This shell is the rear half of a toy robot's right arm: forearm, fixed elbow and upper arm in one. It joins a shoulder ball to a claw that turns at the wrist. Datum: the forearm's middle, y up along it, forearm seam at z 0, z forward (mm).

- Claw: a peg of 6.4 enters at y -24 with an O-ring 6 x 1.5 on it. Its head, 9.2 across, starts 3.5 inside. It turns all round with friction and withstands a 67 N pull.
- Shoulder ball: the hole in its 2.3 wall centres, at the outer face, on a point 8.6 inboard, y 35.6, z 9.6, and the arm enters it 35° above horizontal. The hole is six-sided, with long corners at radius 7, on the arm's seam and 35.5° off it (forward above, rearward below), and short ones at 5.5 midway. Inside there is room for 17.2 across.
- Front half: 4.2 bosses at y -11.5 and 12.5 on the centre line end 6 and 5.5 in front of the seam. Tapping screws 2 x 6 come from behind.

One per toy, 100,000 toys a year.

The shoulder hole lies 9.6 mm in front of the forearm's seam. A flat seam would miss the arm's neck and leave one half an undercut, so the seam climbs with the upper arm and cuts the neck through its middle. The half then pulls out of a two-plate mould, in ABS with 1.3 mm walls round the forearm. Each side boss has a plain end, coned by 2° for draft: a dish in it would be an undercut of 0.2 mm, and its rim would be scraped as the mould opens. The front half's designer is asked to end its bosses the same way, 19 mm from the arm's middle at the edge and 19.2 at the centre, so that the halves meet flush. The upper arm's wall stays at about 2 mm from the elbow to the ball. With a core shaped like the front half's it would grow to about 3.5 mm at the back next to the ball, and sink there: so the core reaches 1.5 mm further at that end, and its crown lies 2 mm nearer the inner rim.

At the top, a six-sided neck fills the ball's hole and keeps the arm from turning. A 17 mm flange behind the ball's wall keeps it from pulling out.

At the wrist, the wall is 3.3 mm long: 2 mm of gland, 8.7 across, for the O-ring, then a 6.6 mm bore as bearing. The gland flares at the seam so that the ring isn't nipped as the halves close. A 67 N pull presses the claw's head on 32 mm² of wall, counting both halves: 2 MPa.

Two screw tubes reach through the forearm to the front's bosses and take them in sockets 0.8 mm deep, which align the halves.

The model, in CadQuery:

```python
"""Claw arm back."""

import math
import cadquery as cq

WALL = 1.5  # face, flanges, floors and bearing walls
SHELL = 1.3  # wall of the body and limb shells
DRAFT = 1  # degrees on faces along the pull
CORE_DRAFT = 0.6  # degrees on bosses and ribs
SKIN_DRAFT = 1.5  # degrees at the rim of a sculpted shell
FACE_DRAFT = 2  # degrees of cone on the shoulders of pegs that lie in the parting
SKIRT = 0.5  # bodies run this far past the parting
TALL = 26  # higher than any shell
PLAY = 0.2  # running clearance
GLAND_DEPTH = 1.15
GLAND_W = 2
SEAT_L = GLAND_W + SHELL  # gland and bearing together
PINCH_W, PINCH_ANGLE = 0.5, 30  # a ring stands 0.3 over its gland; a split gland flares this much at the seam, and leads the ring in without a nip
CLEAR_D = 2.2
BOSS_D, TUBE_D, WELL_D, SOCKET_DEPTH = 4.2, 6.4, 4.4, 0.8
ARM_TWIST = 35.5
ARM_BEND = 35
ARM_ROOT = (-8.6, 35.6, 9.6)  # where the arm leaves the ball; x runs outboard until the last mirror


def centred(*rows):
    """Rows (y, half width, ...) of a body that is the same left and right."""
    return tuple((y, -half, half, *rest) for y, half, *rest in rows)


def both_sides(*points):
    """A symmetric outline from its right half."""
    return (*points, *((-x, y) for x, y in points[::-1] if x))


ROOT_D, ROOT_WALL, ROOT_KEY_R, ROOT_FLANGE_D, ROOT_BORE_D = 21.6, 2.3, (7, 5.5), 17, 7  # key and flange
FOREARM = centred((-17.2, 14.2, 14.4, 14.4, 2.1), (-14.5, 15.4, 15.7, 15.7, 2.15), (-8, 16.5, 16.9, 16.9, 2.2), (0, 16.8, 17.2, 17.2, 2.2), (8, 16.2, 16.5, 16.5, 2.2), (14, 15, 15.2, 15.2, 2.15), (18, 13.5, 13.6, 13.6, 2.1))
ELBOW_RINGS = (centred((16, 13.2, 13.2, 13.2, 2), (19, 12.6, 12.6, 12.6, 2), (21.2, 11, 11, 11, 2)), centred((19, 11, 11, 11, 2), (22, 10, 10, 10, 2), (23.8, 8.4, 8.4, 8.4, 2)))
ELBOW_ROOM = centred((14, 12.2, 12.2, 12.2, 2), (18.5, 11.3, 11.3, 11.3, 2), (22.2, 8.2, 8.2, 8.2, 2))
ELBOW_KEY_W, ELBOW_KEY = 3, ((16.5, 0), (16.5, 13.5), (19.6, 13), (22.8, 10.2), (23.4, 0))  # y, radius
UPPER_ARM = ((-8, 21, 7, 21, 0, 7.4), (-8.2, 25, 6.7, 26.3, 0.5, 7.5), (-9.4, 27.2, 4.6, 32, 2.8, 8.2), (-11.8, 27.5, 1, 38.3, 6.6, 9.5))  # inner rim x, y; outer rim x, y; parting; height
UPPER_ARM_ROOM = ((-6.2, 14, 5.2, 14, 0, 5.7), (-6.3, 25.2, 4.9, 26.1, 0.5, 5.5), (-7.4, 27.8, 3, 31.4, 2.8, 5.8), (-9.2, 29.2, -0.5, 37, 6.6, 6.8), (-10.7, 29.7, -2.7, 41.2, 9.6, 7.6))
UPPER_ARM_ROOM_BACK = ((0, 0), (0, 0), (0, 0), (0.5, -0.7), (1.5, -2))  # the back half's core is this much higher, and its crown this far toward the outer rim, which keeps the wall near 2
CLAW_CUFF = centred((-24, 15.4, 15.4, 15.4, 2.1), (-22.8, 16.4, 16.4, 16.4, 2.1), (-20.4, 16.7, 16.7, 16.7, 2.1), (-18, 16.3, 16.3, 16.3, 2.1), (-16.8, 15.4, 15.4, 15.4, 2.1))
SIDE_BOSS_D, SIDE_BOSS_X = 11.4, 19.2
ARM_SCREWS = ((0, -11.5, 6), (0, 12.5, 5.5))  # x, y, and how far in front of the seam the front half's boss ends; the lower screw first
WRIST_D = 6.4
WRIST_WALL = 1.7
WRIST_HEAD_D = 9.2


def slope(degrees):
    return math.tan(math.radians(degrees))


def section(ax, ay, bx, by, base, high, n, shift, lean, shear, skirt):
    """A superelliptic arch from rim point a to rim point b, which runs on under the parting. shear drafts an end face."""
    a, b = cq.Vector(ax, ay, base), cq.Vector(bx, by, base)
    half, across = (b - a).Length / 2, (b - a).normalized()
    up = cq.Vector(-across.y * shear, across.x * shear, 1)
    lean = min(lean, 0.5 * half / high)
    fine = [(half + lean * skirt, -skirt)]
    for k in range(201):
        c, s = math.cos(k * math.pi / 200), math.sin(k * math.pi / 200)
        c, z = math.copysign(abs(c) ** (2 / n), c), high * abs(s) ** (2 / n)
        fine.append(((half - lean * z) * c + shift * (1 - c * c), z))
    fine.append((-half - lean * skirt, -skirt))
    run = [0]
    for p, q in zip(fine, fine[1:]):
        run.append(run[-1] + math.dist(p, q))
    points = []
    for k in range(17):
        s = run[-1] * k / 16
        i = min(sum(r <= s for r in run), len(run) - 1)
        t = (s - run[i - 1]) / (run[i] - run[i - 1])
        u, z = (p + (q - p) * t for p, q in zip(fine[i - 1], fine[i]))
        points.append((a + b) * 0.5 + across * u + up * z)
    ways = [(up * way - across * lean).normalized() * (run[-1] / 16) for way in (1, -1)]
    arch = cq.Edge.makeSpline(points, tangents=ways, parameters=list(range(17)), scale=False)
    return cq.Wire.assembleEdges([arch, cq.Edge.makeLine(points[-1], points[0])])


def even(rows, step):
    """Rows at even steps, on curves through the given ones that never overshoot them."""
    steps = [math.hypot(b[0] - a[0], max(abs(v - u) for u, v in zip(a[1:4], b[1:4]))) for a, b in zip(rows, rows[1:])]
    rates = [[(v - u) / h for u, v in zip(a, b)] for a, b, h in zip(rows, rows[1:], steps)]
    slopes = [rates[0], *([2 * p * q / (p + q) if p * q > 0 else 0 for p, q in zip(a, b)] for a, b in zip(rates, rates[1:])), rates[-1]]
    out, count = [], max(round(sum(steps) / step), 8)
    for i in range(count + 1):
        s, k = i * sum(steps) / count, 0
        while k < len(steps) - 1 and s > steps[k]:
            s, k = s - steps[k], k + 1
        t, h = s / steps[k], steps[k]
        out.append(tuple((1 + 2 * t) * (1 - t) ** 2 * a + t * (1 - t) ** 2 * h * p + t * t * (3 - 2 * t) * b + t * t * (t - 1) * h * q for a, b, p, q in zip(rows[k], rows[k + 1], slopes[k], slopes[k + 1])))
    return out


def inset(rows, wall):
    """The rows of the surface that lies `wall` inside: a ball rolled along both rims and the crown."""
    fine = even(rows, 0.3)
    ys = [r[0] for r in fine]
    y0, y1 = ys[0] + wall, ys[-1] - wall

    def at(y):
        i = min(max(sum(v <= y for v in ys), 1), len(ys) - 1)
        t = min(max((y - ys[i - 1]) / (ys[i] - ys[i - 1]), 0), 1)
        return [p + (q - p) * t for p, q in zip(fine[i - 1], fine[i])]

    out = []
    for k in range(61):
        y = y0 + (y1 - y0) * (1 - math.cos(k * math.pi / 60)) / 2
        ball = [(y + wall * math.sin(math.radians(a)), wall * math.cos(math.radians(a))) for a in range(-90, 91, 3)]
        near = [(at(v), d) for v, d in ball if ys[0] - 1e-6 <= v <= ys[-1] + 1e-6]
        row = (y, -min(-r[1] - d for r, d in near), min(r[2] - d for r, d in near), min(r[3] - d for r, d in near), *at(y)[4:])
        if row[2] - row[1] > 2 and row[3] > 1:
            out.append(row)
    return out


def lofted(arches, skirt):
    """A solid through arches (a, b, parting, height, fullness, shift), with draft on its rim and on both ends."""
    wires = []
    for k, arch in enumerate(arches):
        p, q = arches[max(k - 1, 0)], arches[min(k + 1, len(arches) - 1)]
        ahead = math.dist(((p[0] + p[2]) / 2, (p[1] + p[3]) / 2), ((q[0] + q[2]) / 2, (q[1] + q[3]) / 2))
        steep = min(max(math.dist(p[:2], q[:2]), math.dist(p[2:4], q[2:4]), ahead) / ahead, 4)
        wires.append(section(*arch, slope(SKIN_DRAFT) * steep, slope(DRAFT) * (1 - 2 * k / (len(arches) - 1)), skirt))
    return cq.Solid.makeLoft(wires)


def body(rows, wall=0):
    """The back half of a sculpted body; with `wall`, the room inside it."""
    rows = [(y, x0, x1, back, n) for y, x0, x1, front, back, n in rows]
    rows = even(inset(rows, wall) if wall else rows, 2.2)
    whole = lofted([(x0, y, x1, y, 0, high, n, 0) for y, x0, x1, high, n in rows], 2 * SKIRT)
    above = cq.Workplane(origin=(0, 0, -SKIRT)).box(120, 120, 60, centered=(True, True, False))
    return cq.Workplane(obj=whole).intersect(above)


def turned(position, direction, *profile):
    """A body of revolution about an axis from (place along it, diameter) corners. If it lies in the parting, its shoulders are coned for draft."""
    lying = abs(direction[2]) < 0.5
    corners = [list(corner) for corner in ((profile[0][0], 0), *profile, (profile[-1][0], 0))]
    for a, b in zip(corners, corners[1:]):
        if lying and a[0] == b[0] and min(a[1], b[1]):
            max(a, b, key=lambda corner: corner[1])[0] += math.copysign(1, profile[-1][0] - profile[0][0]) * (b[1] - a[1]) / 2 * slope(FACE_DRAFT)
        elif lying and a[0] == b[0]:
            min(a, b, key=lambda corner: corner[1])[0] -= math.copysign(1, profile[-1][0] - profile[0][0]) * (b[1] - a[1]) / 2 * slope(FACE_DRAFT)
    out = cq.Vector(0, 0, -1) if lying else cq.Vector(1, 0, 0)
    plane = cq.Plane(origin=position, xDir=out, normal=out.cross(cq.Vector(*direction)))
    return cq.Workplane(plane).polyline([(d / 2, s) for s, d in corners]).close().revolve(360, (0, 0), (0, 1))


def friction_seat(end, journal, length=SEAT_L):
    """The bore of a split bearing, along y from `end`: the O-ring's gland, flared at the seam, then the bearing itself."""
    r = journal / 2 + GLAND_DEPTH
    flare = both_sides(*((r + PINCH_W - z * slope(PINCH_ANGLE), z) for z in (-1, r / 2)))
    bore = turned((0, end, 0), (0, 1, 0), (-1, 2 * r), (GLAND_W, 2 * r), (GLAND_W, journal + PLAY), (length + 1, journal + PLAY))
    return bore.union(cq.Workplane("XZ", origin=(0, end + GLAND_W - 0.1, 0)).polyline(flare).close().extrude(GLAND_W + 0.8))


ARM_FACE = cq.Location((ARM_ROOT[0], ARM_ROOT[1], -ARM_ROOT[2]), (0, 0, -ARM_BEND))
ROOT_GAP = 0.15


def root_key(twist, x0, x1):
    """The six-sided neck of the arm, with a corner on the parting of the arm and one on that of the ball."""
    corners = [(0, ROOT_KEY_R[0]), (twist, ROOT_KEY_R[0]), (twist / 2 + math.copysign(90, twist), ROOT_KEY_R[1])]
    points = [(r * math.cos(math.radians(a + half)), r * math.sin(math.radians(a + half))) for half in (0, 180) for a, r in corners]
    return cq.Workplane("YZ", origin=(x0, 0, 0)).polyline(points).close().extrude(x1 - x0)


def root_row(depth, d):
    """The round section of the upper arm, `depth` from the ball's face."""
    a, b = ((ARM_FACE * cq.Location((depth, way * d / 2, 0))).toTuple()[0] for way in (-1, 1))
    return (a[0], a[1], b[0], b[1], ARM_ROOT[2], d / 2)


def upper_arm(rows):
    return cq.Workplane(obj=lofted([(ax, ay, bx, by, -mid, high, 2, sum(shift)) for ax, ay, bx, by, mid, high, *shift in even(rows, 1.6)], 1.5))


def arm_parting():
    """The other half's side of the arm's parting, which climbs with the upper arm."""
    lines = [(-45, -60, 45, -60, 0), (-45, 22.6, 45, 22.6, 0)]
    rows = even((*UPPER_ARM, root_row(ROOT_GAP, ROOT_D)), 2.5)
    for ax, ay, bx, by, mid, _ in [r for r in rows if r[1] > 24.4]:
        way = cq.Vector(bx - ax, by - ay, 0).normalized()
        lines.append((ax - 1.5 * way.x, ay - 1.5 * way.y, bx + 4 * way.x, by + 4 * way.y, mid))
    lines.append(root_row(-6, ROOT_D + 3)[:5])
    wires = [cq.Wire.makePolygon([cq.Vector(ax, ay, -mid), cq.Vector(bx, by, -mid), cq.Vector(bx, by, -30), cq.Vector(ax, ay, -30)], close=True) for ax, ay, bx, by, mid in lines]
    return cq.Workplane(obj=cq.Solid.makeLoft(wires, True))


def arm_skin():
    """Forearm, elbow rings, side bosses, upper arm and its keyed root, with the cuff of the claw."""
    flange = -ROOT_WALL - 0.15
    skin = body(FOREARM)
    for ring in ELBOW_RINGS:
        skin = skin.union(body(ring))
    key = cq.Workplane("YZ", origin=(-ELBOW_KEY_W / 2, 0, 0)).polyline(ELBOW_KEY).close().extrude(ELBOW_KEY_W)
    for turn in (-90, 0, 90):
        skin = skin.union(key.rotate((0, 0, 0), (0, 1, 0), turn))
    side_boss = turned((0, 0, 0), (1, 0, 0), (14, SIDE_BOSS_D + 0.6), (SIDE_BOSS_X - 0.5, SIDE_BOSS_D), (SIDE_BOSS_X - 0.2, SIDE_BOSS_D - 0.6))  # the end's cone rises to SIDE_BOSS_X
    skin = skin.union(side_boss).union(side_boss.mirror("YZ"))
    skin = skin.union(upper_arm((*UPPER_ARM, root_row(ROOT_GAP, ROOT_D))))
    skin = skin.union(root_key(-ARM_TWIST, flange, 1).val().moved(ARM_FACE))
    skin = skin.union(turned((0, 0, 0), (1, 0, 0), (flange - WALL, ROOT_FLANGE_D), (flange, ROOT_FLANGE_D)).val().moved(ARM_FACE))
    skin = skin.union(body(CLAW_CUFF))
    # the stock under the parting from which tubes reach into the other half
    skin = skin.union(cq.Workplane(origin=(-5, -16, -12)).box(10, 33, 12 - SKIRT / 2, centered=False))
    # counterbores down the tubes, for the screws' heads
    for x, y, end in ARM_SCREWS:
        skin = skin.cut(turned((x, y, -end), (0, 0, 1), (-0.1, CLEAR_D), (WALL, CLEAR_D), (WALL, WELL_D), (TALL + 10, WELL_D + 2 * (TALL + 10 - WALL) * slope(CORE_DRAFT))))
    return skin


def arm_room():
    """The inside of an arm half."""
    end, inner = CLAW_CUFF[0][0], CLAW_CUFF[1][2] - SHELL
    neck = min(inner, FOREARM[0][2] - 1) - 0.2
    room = body(FOREARM, SHELL)
    room = room.union(body(centred((end + WRIST_WALL, inner, inner, inner, 2), (-18.5, inner, inner, inner, 2))))
    room = room.union(body(centred((-20, neck, neck, neck, 2), (-12, neck + 0.2, neck + 0.2, neck + 0.2, 2))))
    room = room.union(body(ELBOW_ROOM))
    side_room = turned((0, 0, 0), (1, 0, 0), (12, SIDE_BOSS_D - 2.6), (SIDE_BOSS_X - WALL - 0.2, SIDE_BOSS_D - 3))
    room = room.union(side_room).union(side_room.mirror("YZ"))
    room = room.union(upper_arm([(*row[:5], row[5] + rise, shift) for row, (rise, shift) in zip(UPPER_ARM_ROOM, UPPER_ARM_ROOM_BACK)]))
    room = room.union(turned((0, 0, 0), (1, 0, 0), (-5, ROOT_BORE_D), (2.4, ROOT_BORE_D)).val().moved(ARM_FACE))

    # the block around the wrist's bearing
    width, length, spread = WRIST_HEAD_D + 1.2, SEAT_L - 1, 2 * (TALL + 1) * slope(CORE_DRAFT)
    room = room.cut(
        cq.Workplane(origin=(0, end + (1 + SEAT_L) / 2, -1))
        .rect(width, length)
        .workplane(offset=TALL + 1)
        .rect(width + spread, length + spread)
        .loft(ruled=True)
    )
    room = room.union(arm_parting())
    room = room.union(friction_seat(end, WRIST_D))

    # the posts that meet the other half's bosses
    for x, y, end in ARM_SCREWS:
        high = TALL + end + SOCKET_DEPTH
        room = room.cut(cq.Workplane(obj=cq.Solid.makeCone(TUBE_D / 2, TUBE_D / 2 + high * slope(CORE_DRAFT), high, cq.Vector(x, y, -end - SOCKET_DEPTH), cq.Vector(0, 0, 1))))
    # each tube takes its boss in a socket with a lead-in, which locates the halves
    for x, y, end in ARM_SCREWS:
        room = room.union(turned((x, y, -end), (0, 0, -1), (0, BOSS_D + PLAY), (SOCKET_DEPTH - 0.3, BOSS_D + PLAY), (SOCKET_DEPTH + 0.1, BOSS_D + PLAY + 0.4)))
    return room


result = arm_skin().cut(arm_room()).mirror("XY").mirror("YZ")
```
